- Fixed half of a plug-in joint for a drone's anticlockwise rotor arms. 180 a year; rain and spray outside.
- Depths run inward from the mouth; "up" is the craft's top.
- Hub clamp: 38.1 mm bore, 34 long, centred at 193, with an M4 pin screw from above.
- Arm spigot: 36.3 mm for the first 14, then 34.9 to depth 55. O-ring 32 x 1.5 on a 32.7 root at 44. At 11, a 5 mm key points up and a 3 mm key points to +X (up is +Y, outward +Z).
- Its 42 mm flange is drawn to the mouth by a ring threaded M44 x 1.5, reaching back to 15.
- Connector: 34.9 mm, 19.5 long, back face at 77, clocked by a 3 mm pin from above at 72.
- A 50 mm sponge ring must be pressed back to 19.
- Load: 150 N upward, 518 mm outside the mouth.

Nearly every feature is round about one axis, so the socket is turned from 6061, then slotted and drilled, and anodised against spray.

It is 210 mm long to reach through the clamp. Behind the connector the outside drops to 37 mm over a 34 mm bore. That waist is the weakest section: 150 N × 0.686 m = 103 N m over 1,427 mm³ gives 72 MPa, well under 6061's yield of about 276.

The O-ring must not drag over the key slots. The mouth is therefore 36.4 mm for 15 mm, past the slots' ends, and a 3 mm taper then squeezes the ring into the 35 mm bore. The 5.1 mm main slot flares at the mouth to find its key; the 3.6 mm side slot admits only the right arm. A step from 35 to 34 mm stops the connector. A 49 mm collar, 3 mm thick, presses the sponge and stays 1 mm clear of the ring.

CAD program (FreeCAD, mm):

```python
"""Arm socket."""

import FreeCAD as App
import Part
from FreeCAD import Vector

STUB_END = 305
BLOCK_R = 139
BLOCK_L = 34
ARM_D, ARM_WALL = 38, 1.5
ARM_BORE = ARM_D - 2 * ARM_WALL
SOCKET_START, SOCKET_END, SOCKET_BORE, SOCKET_SEAT = BLOCK_R - BLOCK_L / 2, 332, 34, 77
SOCKET_WAIST, WAIST_RAMP = 37, 4  # between the seat and the block, where the wall is thicker inside
LOCK_THREAD = 44
STUB_GASKET_GAP = 8
COLLAR_D = 49
COLLAR_T = 3
THREAD_RELIEF = (42, 3)
MOUTH_D, MOUTH_L, MOUTH_TAPER = 36.4, 15, 3  # the O-ring passes the slots in a wider mouth without touching, and is squeezed in by the taper behind them
KEY_BACK = 11
KEY_SLOT = 5.1
KEY_FLARE = (1.5, 2.5)
PIN_HOLE = 4.1
CODE_D, CODE_SLOT = 3, 3.6  # a second key, on the left of anticlockwise arms and on the right of clockwise ones
CONNECTOR_PIN_AT = 5


def half_section(*points):
    """The face that a round piece is revolved from; points are (radius, height)."""
    corners = [Vector(r, 0, z) for r, z in points]
    return Part.Face(Part.makePolygon(corners + corners[:1]))


def drill(shape, at, way, d, depth):
    return shape.cut(Part.makeCylinder(d / 2, depth, Vector(*at), Vector(*way)))


SOCKET_L, COLLAR_BACK = SOCKET_END - SOCKET_START, STUB_END + STUB_GASKET_GAP - SOCKET_END
COLLAR_FRONT = COLLAR_BACK + COLLAR_T
SOCKET_HEAD = -COLLAR_FRONT - THREAD_RELIEF[1]
SOCKET_FOOT = [(ARM_D / 2 - 0.5, -SOCKET_L), (ARM_D / 2, 0.5 - SOCKET_L)]
SOCKET_RELIEF = [(ARM_D / 2, BLOCK_L + WAIST_RAMP - SOCKET_L), (SOCKET_WAIST / 2, BLOCK_L + 2 * WAIST_RAMP - SOCKET_L), (SOCKET_WAIST / 2, -SOCKET_SEAT - 2 * WAIST_RAMP), (ARM_D / 2, -SOCKET_SEAT - WAIST_RAMP)]
SOCKET_COLLAR = [(ARM_D / 2, COLLAR_BACK), (COLLAR_D / 2, COLLAR_BACK), (COLLAR_D / 2, COLLAR_FRONT)]
SOCKET_OUTSIDE = [(THREAD_RELIEF[0] / 2, COLLAR_FRONT), (THREAD_RELIEF[0] / 2, -SOCKET_HEAD), (LOCK_THREAD / 2, -SOCKET_HEAD), (LOCK_THREAD / 2, -1), (LOCK_THREAD / 2 - 1, 0)]
SOCKET_INSIDE = [(MOUTH_D / 2 + 0.6, 0), (MOUTH_D / 2, -1), (MOUTH_D / 2, -MOUTH_L), (ARM_BORE / 2, -MOUTH_L - MOUTH_TAPER), (ARM_BORE / 2, -SOCKET_SEAT), (SOCKET_BORE / 2, -SOCKET_SEAT)]
SLOT_END = -KEY_BACK - 0.5
RECEPTACLE_PIN_Z = CONNECTOR_PIN_AT - SOCKET_SEAT
hand = 1


def slot(width, *mouth):
    """A round-ended slot towards +y; mouth has the (half width, height) points of its side, from the top down."""
    side = [*mouth, (width / 2, SLOT_END)]
    right = [Vector(x, 0, z) for x, z in side]
    left = [Vector(-x, 0, z) for x, z in side]
    outline = Part.makePolygon(left[::-1] + right)
    end = Part.Arc(right[-1], Vector(0, 0, SLOT_END - width / 2), left[-1]).toShape()
    return Part.Face(Part.Wire(outline.Edges + [end])).extrude(Vector(0, LOCK_THREAD, 0))


part = half_section(*SOCKET_FOOT, *SOCKET_RELIEF, *SOCKET_COLLAR, *SOCKET_OUTSIDE, *SOCKET_INSIDE, (SOCKET_BORE / 2, -SOCKET_L)).revolve(Vector(0, 0, 0), Vector(0, 0, 1), 360)

# the slot that clocks the arm
part = part.cut(slot(KEY_SLOT, (KEY_SLOT / 2 + KEY_FLARE[0], 0), (KEY_SLOT / 2, -KEY_FLARE[1])))

# the slot for the code key
part = part.cut(slot(CODE_SLOT, (CODE_SLOT / 2, 0)).rotated(Vector(0, 0, 0), Vector(0, 0, 1), -90 * hand))

part = drill(part, (0, 0, RECEPTACLE_PIN_Z), (0, 1, 0), CODE_D - 0.02, ARM_D)
part = drill(part, (0, 0, BLOCK_R - SOCKET_END), (0, 1, 0), PIN_HOLE, ARM_D)

result = part
Part.show(result)
```
